- Pivot of a heavy furnace door, which swings 90° by hand. Two upright pins, 590 mm apart, carry it; 40 a year.
- Datum: the top of the fixed knuckle. This is of stainless 304, 32 mm across and 40 mm high, with a reamed 12 mm bore that holds the pin fast.
- On it lies a 2 mm thrust washer with a 14.2 mm bore, which takes the door's weight.
- The door's knuckle reaches from 2 to 42 mm. It has two bushes of 14 mm bore and 18 mm outside diameter, one at each end.
- The pin is put in from above, through the hung door's knuckle, and must keep the door from being lifted off.
- Load: the door weighs an estimated 100 kg with its water. Its centre of mass is about 340 mm from the pins' axis.
- Laboratory air; wiped with alcohol.

Because the pin goes in from above, it is stepped. The lower 40 mm are 11.98 mm thick: they pass freely through the door's 14 mm bushes, then slide into the 12 mm bore with 0.02 mm of play. The upper part is 13.9 mm and turns in the bushes with 0.1 mm of play. The small shoulder between them stops the pin at the right depth.

A press fit wouldn't go in at the hung door. With 0.04 mm of interference, and even with the steel yielding, it would bear with some 170 MPa on 1430 mm²; at a friction of 0.15 that takes 36 kN, and stainless seizes on stainless. So the shank slides in by hand, and retaining compound, put into the knuckle's bore only, holds it. The compound sets slowly on stainless, so the shank is wiped with activator first. At a cautious 5 MPa of shear strength, each pin then holds 7 kN against lifting, and the whole door weighs 981 N.

The open door pulls sideways on each pin with 981 N x 340 / 590 = 565 N. This acts about 22 mm above the fixed knuckle and gives 12.4 N m. The 12 mm section there has 169 mm³, so the stress is 73 MPa. Stainless 304 yields at about 200 MPa, and it needs no coating that would wear off in the bushes.

The 24 mm head covers the bushes and sits 0.5 mm above the door's knuckle, so the door can't be lifted off. Both diameters and the shoulder are turned in one chucking, which keeps them concentric.

The part in FreeCAD (millimetres):

```python
"""Hinge pin. z = 0 lies 1 mm above the top of the fixed knuckle, halfway up the thrust washer."""

import FreeCAD as App
import Part
from FreeCAD import Vector

KNUCKLE_H = 40
HINGE_PIN = 14
HINGE_SHANK = 12


def turned(profile):
    """Revolves (radius, height) points about z."""
    points = [Vector(x, 0, z) for x, z in profile]
    half = Part.Face(Part.makePolygon(points + points[:1]))
    return half.revolve(Vector(0, 0, 0), Vector(0, 0, 1), 360)


# the shank has 0.02 of play in the fixed knuckle's bore, for retaining compound
shank, r, foot, head = HINGE_SHANK / 2 - 0.01, HINGE_PIN / 2 - 0.05, -KNUCKLE_H - 1, KNUCKLE_H + 1.5

result = turned([(0, foot), (shank - 0.5, foot), (shank, foot + 2), (shank, -1), (r - 0.3, -1), (r, 0), (r, head), (12, head), (12, head + 3.5), (11, head + 4.5), (0, head + 4.5)])
Part.show(result)
```
